Every double door of the substation needs a fixed handle on the leaf that opens first. Staff use it in winter, with thick gloves, at down to -45 °C.

The leaf is flat 2 mm sheet steel on its outside. The handle sits upright, 113 mm from the leaf's meeting edge and centred 915 mm above the ground. A lock lies above it, and its keys hang down to 1043 mm above the ground. When the leaf is swung right back, about 80 mm remain between it and the wall at that place.

Normally the door moves easily, but its rubber seal can freeze on. Allow for a pull of 250 N, the most we ask of one person on any handle here. Rain and snow reach it all year. With six doors to a station, we use 360 a year.

A strap bent to a bow can give a gloved hand room and has nothing that can loosen or freeze. It is S235, 25 mm wide and 6 mm thick, laser-cut and bent twice with an 8 mm inside radius.

The bow stands 56 mm out, so 50 mm stay free behind the grip. It is 170 mm long, with 142 mm of straight grip between the bends. Its top end comes to 1000 mm above the ground, 43 mm below the hanging keys.

Thick gloves set how far it stands out. A finger of 20 mm with 10 mm of padding on either side takes 40 mm, and a gloved hand is usually given about 50 mm; a bow standing 40 mm out would free only 34 mm. About 24 mm remain to the wall when the leaf is swung back, too little for a hand, so the leaf is pushed the last of the way from its inner side.

A frozen seal sets the thickness. Taken as a beam on two supports, the grip sees 250 x 164 / 4 = 10,250 N mm. Divided by 25 x 6² / 6 = 150 mm³, that is 68 MPa. A 3 mm strap would see four times as much and bend.

Tumbling rounds the edges for the hand. Both ends are welded to the leaf, and the two are powder coated together.

The part in OpenSCAD (millimetres):

```openscad
// Pull handle. The origin is its middle, on the leaf's outer face; z points up, and the bow stands out toward -y.

$fn = 96;

HANDLE_L = 170;
HANDLE_W = 25;
HANDLE_T = 6;
HANDLE_OUT = 56; // leaves 50 behind the grip, for thick gloves
BEND_R = 8; // inside radius of the bends
eps = 0.01;

half = HANDLE_L / 2;

// Area within the handle, its two corners rounded about the bend centres.
module outline(radius, end) {
    bend_x = -HANDLE_OUT + HANDLE_T + BEND_R;
    bend_y = half - HANDLE_T - BEND_R;
    hull() {
        for (side = [-1, 1])
            translate([bend_x, side * bend_y])
                circle(r = radius);
        translate([bend_x, -bend_y - radius])
            square([end - bend_x, 2 * (bend_y + radius)]);
    }
}

rotate([90, 0, 90])
    linear_extrude(height = HANDLE_W, center = true)
        difference() {
            outline(BEND_R + HANDLE_T, 0);
            outline(BEND_R, eps);
        }
```
